A seam sensor travels next to the arc of a robot's welding torch. Its window needs a screen against spatter.

Heights count down from the top of the sensor's front face; sideways from its middle.

- The front face is 56 mm wide and ends at 110 mm. A bracket covers it down to 82 mm.
- Two M3 threads, 7 mm deep, are at 97 mm down, 16 mm to one side and 14 mm to the other.
- The window frame lies at 160 mm, from 30 to 108 mm behind the face, and is 56 mm wide.
- The torch stands parallel to the face, its axis 59 mm in front. The nozzle is 20 mm across.
- The arc burns on the work, at 255 mm. Stay at least 5 mm above the work.
- The sensor's light stays at least 30 mm behind the face.
- Spatter lands hot and gets scraped off. 300 a year.

The shield has to cut every straight line from the arc to the window. The line to the window's far edge crosses the plane of the front face at 255 − 95 × 59 / 167 = 221 mm down. I take the plate to 230 mm, which covers that with 9 mm to spare and clears flat work by 25 mm.

Sideways, the widest line crosses at 28 × 59 / 89 = 19 mm from the middle, so the full 56 mm width of the sensor is enough. The top edge is at 86 mm, 4 mm below the bracket.

It is a flat piece of 304 stainless, 3 mm thick, laser-cut, with 2 mm corner radii and two 3.4 mm holes. Stainless takes hot droplets and scraping without a coating to lose. The plate weighs about 0.19 kg. A square lower end at 246 mm would get in the way in any right-angled inside corner. With the torch midway between the two plates of a fillet joint, each plate is only 255 − 246 = 9 mm from the middle at that height, and the shield reaches 28 mm: its corners would run about 13 mm into the plates. Unscrewing it there would bare the window to the spatter.

So the shield ends at 230 mm, and both lower corners are cut off by 11 mm at 45°. It stays (255 − 230 − 17) / √2 = 5.7 mm off both plates, and still reaches 9 mm below the lowest line from the arc to the window.

CAD program (CadQuery, mm):

```python
"""Spatter shield."""

import cadquery as cq

CLEAR = {3: 3.4, 4: 4.5, 5: 5.5, 6: 6.6, 8: 9, 10: 11, 12: 13.5}

SENSOR_Y = 28
SHIELD_SCREWS = [(y, -97) for y in (-16, 14)]
SHIELD_T = 3
SHIELD_Z = (-230, -86)
SHIELD_CUT = 11  # off both lower corners, at 45 degrees: clears the plates of a fillet joint


def shield_outline():
    w, c, (low, top) = SENSOR_Y, SHIELD_CUT, SHIELD_Z
    return [(c - w, low), (w - c, low), (w, low + c), (w, top), (-w, top), (-w, low + c)]


shield = (
    cq.Workplane("XY")
    .polyline(shield_outline())
    .close()
    .extrude(SHIELD_T)
    .edges("|Z")
    .fillet(2)
    .faces(">Z")
    .workplane(origin=(0, 0, 0))
    .pushPoints(SHIELD_SCREWS)
    .hole(CLEAR[3])
)

result = shield
```
